- Surrounds a live 24 V charging bar on the back of a cleaning robot and covers its edges.
- Bar: copper, 99 x 23 x 10 mm with fully round ends.
- Datum: the middle of the bar's place on the robot's flat ABS rear wall.
- Two brass sleeves, 6 mm in diameter, come through the wall 30 mm to each side of the middle. They end 3 mm outside it, and the bar is screwed against them. Inside the wall, a foam ring under each sleeve's flange is squeezed from 4.5 to 3 mm and draws the bar toward the wall.
- The dock's blade presses on the bar's front, which must stand at least 3 mm proud of everything round it.
- A second bar with its own surround sits 37 mm above or below; the two must not touch.
- The robot may dock slightly off line, so nothing should catch the blade.
- Visible, painted like the covers. 600 a year.

The sleeves hold the bar 3 mm off the wall, so the plinth gets a 3 mm floor to fill that gap. The clamping force runs through the brass, and no plastic can creep and loosen the contact. The foam rings press the plinth to the wall, and take up a floor that comes out a little thick or thin. The floor's two holes are 6.2 mm, an easy fit on the sleeves.

Above the floor, a pocket of 99.4 x 23.4 mm takes the bar with 0.2 mm all round. The rim stops 9 mm above the wall. The bar's front is at 3 + 10 = 13 mm, so it stands 4 mm proud and the blade meets copper first.

Outside, the plinth's foot is 121.5 x 30 mm with round ends, which leaves 7 mm to its neighbour. Both ends slope at 45°. Walls that lean in by only 8° from upright would make the foot 15.5 mm shorter, but they are no ramp: a blade that comes from the side would stop against them. The long sides do lean by only 8°, as the floor sets the robot's height. The rim is 2 mm thick at the top.

The slope takes the blade up to the rim, where the bar's square edge, 4 mm higher, would still stop it. So I ask the bar's designer for a 4 mm chamfer all round the front edge. It starts level with the rim and leaves a flat front of 91 x 15 mm for the blade. Round the ends alone, it would finish in a step on each long side, which could catch the blade again.

I sinter it in PA12: it insulates, takes paint, and 600 small pieces a year don't justify a mould.

The model, in CadQuery:

```python
"""Contact plinth."""

import cadquery as cq

SIDES = (1, -1)
CONTACT = (99, 23, 10)
CONTACT_PITCH = 60
SLEEVE_HOLE = 6.2


def level(z):
    return cq.Workplane("XY", origin=(0, 0, z))


def make_contact_plinth():
    # The ends slope at 45 degrees, so that a blade from the side slides up to the bar
    plinth = (
        level(0)
        .slot2D(CONTACT[0] + 22.5, CONTACT[1] + 7)
        .workplane(offset=9)
        .slot2D(CONTACT[0] + 4.5, CONTACT[1] + 4.5)
        .loft(combine=True)
    )
    pocket = level(3).slot2D(CONTACT[0] + 0.4, CONTACT[1] + 0.4).extrude(8)
    holes = (
        level(0)
        .pushPoints([(s * CONTACT_PITCH / 2, 0) for s in SIDES])
        .circle(SLEEVE_HOLE / 2)
        .extrude(3)
    )
    return plinth.cut(pocket).cut(holes)


result = make_contact_plinth()
```
